An oil motor closes a pair of plate clamps through one gear stage. This part is the driven gear on the clamp screw. Distances run outward from the bearing's face, where the gear's hub begins.

- Mating pinion: 20 teeth, module 3, 20° pressure angle, teeth from 16 to 46. Its axis is 90 mm above the screw's.
- Pinion torque: 115 N m at stall, in both directions.
- Screw end: 30 mm diameter with a keyway for an 8 x 7 key. It will be cut to suit the hub. A 40 mm washer and an M10 bolt close it.
- The motor's mounting plate fills 57 to 72, and its lower edge is 32 mm above the screw's axis.
- Speed: under 60 rpm, in short strokes, with grease and workshop dust.
- One for each of 60 machines a year.

A centre distance of 90 mm at module 3 leaves 60 teeth in all, so this gear has 40 and doubles the torque to 230 N m. The rim is 30 wide and lies exactly opposite the pinion. It ends 11 mm short of the motor's plate, which its 126 mm tip circle could not pass. The 48 mm hub does pass, 8 mm below the plate's edge.

That lets me make the hub 70 long, which the key needs. The key force is 230 N m / 15 mm = 15.3 kN. A 63 mm key has 55 mm of straight flank, 3 mm high in the hub, and bears 93 MPa. A 40 mm key in a short hub would bear 160.

C45 suits this slow duty. The blank is turned, the keyway broached and the teeth hobbed. The teeth are then hardened and the bore ground.

The model, in build123d:

```python
"""Screw gear."""

import math
from build123d import *

KEYS = {25: (8, 7, 4, 3.3), 30: (8, 7, 4, 3.3), 32: (10, 8, 5, 3.3), 75: (20, 12, 7.5, 4.9)}  # DIN 6885: width, height, depth in shaft and hub
SHAFT_D = 30
HUB_D = 48
HUB_L = 46
GEAR_L = 70
MODULE = 3
BACKLASH = 0.15
WHEEL_TEETH = 40
GEAR_W = 30
SCREW_GEAR = (WHEEL_TEETH, SHAFT_D, (HUB_L - GEAR_W, HUB_L), GEAR_L)  # teeth, bore, rim from and to, length
UP = (Align.CENTER, Align.CENTER, Align.MIN)
CUT = Mode.SUBTRACT


def rect(x0, x1, y0, y1, r=0, mode=Mode.ADD):
    with Locations(((x0 + x1) / 2, (y0 + y1) / 2)):
        RectangleRounded(x1 - x0, y1 - y0, r, mode=mode) if r else Rectangle(x1 - x0, y1 - y0, mode=mode)


def polar(r, angle):
    return r * math.cos(math.radians(angle)), r * math.sin(math.radians(angle))


def keyed_bore(d):
    with BuildSketch() as sketch:
        Circle(d / 2)
        rect(0, d / 2 + KEYS[d][3], -KEYS[d][0] / 2, KEYS[d][0] / 2)
    return sketch.sketch


def gear_outline(teeth):
    """Involute teeth of 20 degrees, one of them on +X."""
    pitch = MODULE * teeth / 2
    base, root, tip = pitch * math.cos(math.radians(20)), pitch - 1.25 * MODULE, pitch + MODULE
    involute = lambda r: math.tan(math.acos(base / r)) - math.acos(base / r)
    half = lambda r: math.degrees((math.pi * MODULE / 2 - BACKLASH) / (2 * pitch) + involute(pitch) - involute(max(r, base)))
    radii = [max(base, root) + (tip - max(base, root)) * (k / 5) ** 1.5 for k in range(6)]
    edges = []
    for a in (360 * k / teeth for k in range(teeth)):
        for side in (-1, 1):
            edges.append(Edge.make_spline([Vector(polar(r, a + side * half(r))) for r in radii]))
            edges.append(Edge.make_line(polar(root, a + side * half(root)), polar(base, a + side * half(root))))
        edges.append(Edge.make_three_point_arc(*(polar(tip, a + k * half(tip)) for k in (-1, 0, 1))))
        edges.append(Edge.make_three_point_arc(*(polar(root, a + b) for b in (half(root), 180 / teeth, 360 / teeth - half(root)))))
    return Face(Wire(edges))


def spur_gear(teeth, bore, rim, length):
    with BuildPart() as part:
        extrude(Pos(0, 0, rim[0]) * gear_outline(teeth), rim[1] - rim[0], dir=(0, 0, 1))
        Cylinder(HUB_D / 2, length, align=UP)
        for z, way in ((0, -1), (length, 1)):
            with Locations(Plane(origin=(0, 0, z), z_dir=(0, 0, way))):
                CounterSinkHole(bore / 2, bore / 2 + 1, length / 2, 90)
        extrude(keyed_bore(bore), length, mode=CUT)
    return part.part


result = spur_gear(*SCREW_GEAR)
```
